- The long member between shoulder and elbow of a desk haptic arm. It has to be light, since a counterweight balances it.
- Distances are from the shoulder axis, along the link.
- Shoulder hub: a socket of 12.8 mm bore, mouth at 32, floor at 12.5, with a 2 mm cross hole at 19.
- Elbow fitting: a stub 10.45 mm across and 20 long that points back to the shoulder. Its root is at 445, with a 2 mm cross hole at 441.
- Both cross holes are parallel to the shoulder axis.
- Worst load, from 8.8 N sideways at the hand: 5.6 Nm of bending at the hub's mouth, falling towards the elbow, and up to 3.4 Nm of twist.
- Three 3 mm leads are tied along the outside.
- 30 a year, for dry rooms.

Bending is greatest at the shoulder, so that end keeps its full section. The piece is 6061-T6 tube, 12.7 mm outside with a 2 mm wall, sawn to 432 mm. It goes whole into the hub's socket and stops 0.5 mm short of the floor, so the cross pin sets the length.

At the hub's mouth 5.6 Nm on 157 mm³ gives 36 MPa. Strength would allow a thinner wall, at the price of stiffness: with 1 mm the tube would bend 57% further under the same push. At 2 mm it weighs 77 g.

Only the elbow end is reamed, to 10.5 mm and 21 mm deep, for the stub and a thin film of adhesive. Two 2 mm cross holes, 4 mm from the elbow end and 6 mm from the other, take spring pins. They line up the two fittings while the adhesive sets.

The model, in build123d:

```python
"""Upper tube. z = 0 is its elbow end, 445 from the shoulder axis; z runs towards the shoulder, and x is parallel to the shoulder axis."""

from build123d import *

CROSS_PIN = 2  # a spring pin clocks each bonded joint and sets its length
DRILL_POINT = 0.3  # of the diameter
HUB_FLOOR = 12.5
HUB_PIN = 19
UPPER_L = 457
TUBE_D = 12.7
TUBE_WALL = 2
SOCKET_D = 10.5
STUB_L = 20
UPPER_PIN = 4
EYE_NECK = 12
UP = (Align.CENTER, Align.CENTER, Align.MIN)
FLIP = Rot(180, 0, 0)


def seat(at, way=(0, 0, 1)):
    """A place on a face; its z points out of the material."""
    return Plane(tuple(at), z_dir=tuple(way)).location


def outline(points):
    """A polygon that faces up, whichever way its corners run."""
    points = [tuple(p) for p in points]
    if sum(a[0] * b[1] - a[1] * b[0] for a, b in zip(points, points[1:] + points[:1])) < 0:
        points.reverse()
    return Face(Wire.make_polygon(points))


def bored(seats, d, depth, lead=0, point=False):
    mouth = [(d / 2 + lead, 0), (d / 2, -lead)] if lead else [(d / 2, 0)]
    tool = Solid.revolve(Plane.XZ * outline([(0, 0), *mouth, (d / 2, -depth), (0, -depth - point * DRILL_POINT * d)]), 360, Axis.Z)
    add([place * tool for place in seats], mode=Mode.SUBTRACT)


def cross_holes(*seats):
    """Holes right through, for spring pins; each seat is the middle of its pin."""
    bored([s * Pos(0, 0, 15) for s in seats], CROSS_PIN, 30)


UPPER_TUBE_L = UPPER_L - HUB_FLOOR - 0.5 - EYE_NECK
UPPER_PINS = [seat((0, 0, z), (-1, 0, 0)) for z in (UPPER_PIN, UPPER_L - EYE_NECK - HUB_PIN)]


def straight_tube(d, wall, length):
    with BuildPart() as tube:
        Cylinder(d / 2, length, align=UP)
        Hole(d / 2 - wall)
    return tube.part


with BuildPart() as tube:
    add(straight_tube(TUBE_D, TUBE_WALL, UPPER_TUBE_L))
    bored([FLIP], SOCKET_D, STUB_L + 1, point=True)
    cross_holes(*UPPER_PINS)

result = tube.part
```
